Three sensors under a robot vacuum look for stairs with infrared light of 940 nm. Each needs a clear cover that keeps dust out of the optics; that makes 300,000 a year.

Measure upward from the robot's underside. The floor is 2 mm thick and has an opening of 14.6 x 9.4 mm with 2.1 mm corners. Two screw bosses stand 21 mm apart, centred on the opening, and end at 10.3. The sensor's board lies at 11.5, and its 2.2 mm screws go down into the bosses. A black hood, 11.8 x 6.6 mm at the board and slightly narrower below, reaches from the board down to 1.5 and must be held in place sideways. Sills and grit pass close under the robot.

A flat pane would need its own seal and fixing. This one is a cup: its floor is the window, its walls surround the hood, and two ears lie between board and bosses. The screws that hold the board clamp the ears too, so the cover needs no fastener of its own.

The ears are 1.2 mm thick, which fills the space from 10.3 to 11.5. Walls and pane have the same thickness, so the part cools evenly and the pane stays clear. The pane's outer face lies 0.3 mm inside the underside, out of the way of sills.

Clear polycarbonate passes 940 nm and withstands knocks. The cup is 14.4 x 9.2 mm at the top and narrows by 0.6° toward the pane, which releases it from the mould and leads it into the opening. The gate is best placed at one ear, away from the optical face.

The model, in FreeCAD:

```python
"""Sensor window. A clear cup round a drop sensor, with two ears under its board. z = 0 is the ground, 8 below the robot's underside."""

import math

import FreeCAD as App
import Part
from FreeCAD import Vector

DRAFT = 0.6
WALL = 2  # the robot's floor
Z_BOTTOM = 8  # ground clearance
Z_FLOOR = Z_BOTTOM + WALL
SMALL_HOLE = 2.5
DROP_HOLE_X = 10.5
Z_DROP = 19.5
WINDOW_L = 14.4
WINDOW_W = 9.2
WINDOW_T = 1.2


def oblong(x0, x1, y0, y1, z, corner, grow=0):
    x0, x1, y0, y1 = x0 - grow, x1 + grow, y0 - grow, y1 + grow
    r = corner + grow
    k = r * (1 - math.sqrt(0.5))  # from the sharp corner to the middle of its arc, in x and in y
    return Part.Wire([
        Part.LineSegment(Vector(x0 + r, y0, z), Vector(x1 - r, y0, z)).toShape(),
        Part.Arc(Vector(x1 - r, y0, z), Vector(x1 - k, y0 + k, z), Vector(x1, y0 + r, z)).toShape(),
        Part.LineSegment(Vector(x1, y0 + r, z), Vector(x1, y1 - r, z)).toShape(),
        Part.Arc(Vector(x1, y1 - r, z), Vector(x1 - k, y1 - k, z), Vector(x1 - r, y1, z)).toShape(),
        Part.LineSegment(Vector(x1 - r, y1, z), Vector(x0 + r, y1, z)).toShape(),
        Part.Arc(Vector(x0 + r, y1, z), Vector(x0 + k, y1 - k, z), Vector(x0, y1 - r, z)).toShape(),
        Part.LineSegment(Vector(x0, y1 - r, z), Vector(x0, y0 + r, z)).toShape(),
        Part.Arc(Vector(x0, y0 + r, z), Vector(x0 + k, y0 + k, z), Vector(x0 + r, y0, z)).toShape(),
    ])


def window_plan(z, grow=0):
    return oblong(-WINDOW_L / 2, WINDOW_L / 2, -WINDOW_W / 2, WINDOW_W / 2, z, 2, grow)


def window_prism(z0, z1, grow=0):
    """The window's plan extruded from z0 to z1; the draft narrows it on the way."""
    inset = abs(z1 - z0) * math.tan(math.radians(DRAFT))
    return Part.makeLoft([window_plan(z0, grow), window_plan(z1, grow - inset)], True, True)


DROP_SCREWS = [(-DROP_HOLE_X, 0), (DROP_HOLE_X, 0)]
Z_PANE = Z_BOTTOM + 0.3 + WINDOW_T  # its inner face

window = window_prism(Z_DROP, Z_PANE - WINDOW_T)
ears = Part.Face(oblong(-DROP_HOLE_X - 3, DROP_HOLE_X + 3, -WINDOW_W / 2 + 0.5, WINDOW_W / 2 - 0.5, Z_DROP - WINDOW_T, 2))
window = window.fuse(ears.extrude(Vector(0, 0, WINDOW_T))).removeSplitter()
window = window.cut(window_prism(Z_DROP, Z_PANE, -WINDOW_T))
for x, y in DROP_SCREWS:
    window = window.cut(Part.makeCylinder(SMALL_HOLE / 2, Z_DROP - Z_FLOOR, Vector(x, y, Z_FLOOR)))

result = window.removeSplitter()
Part.show(result)
```
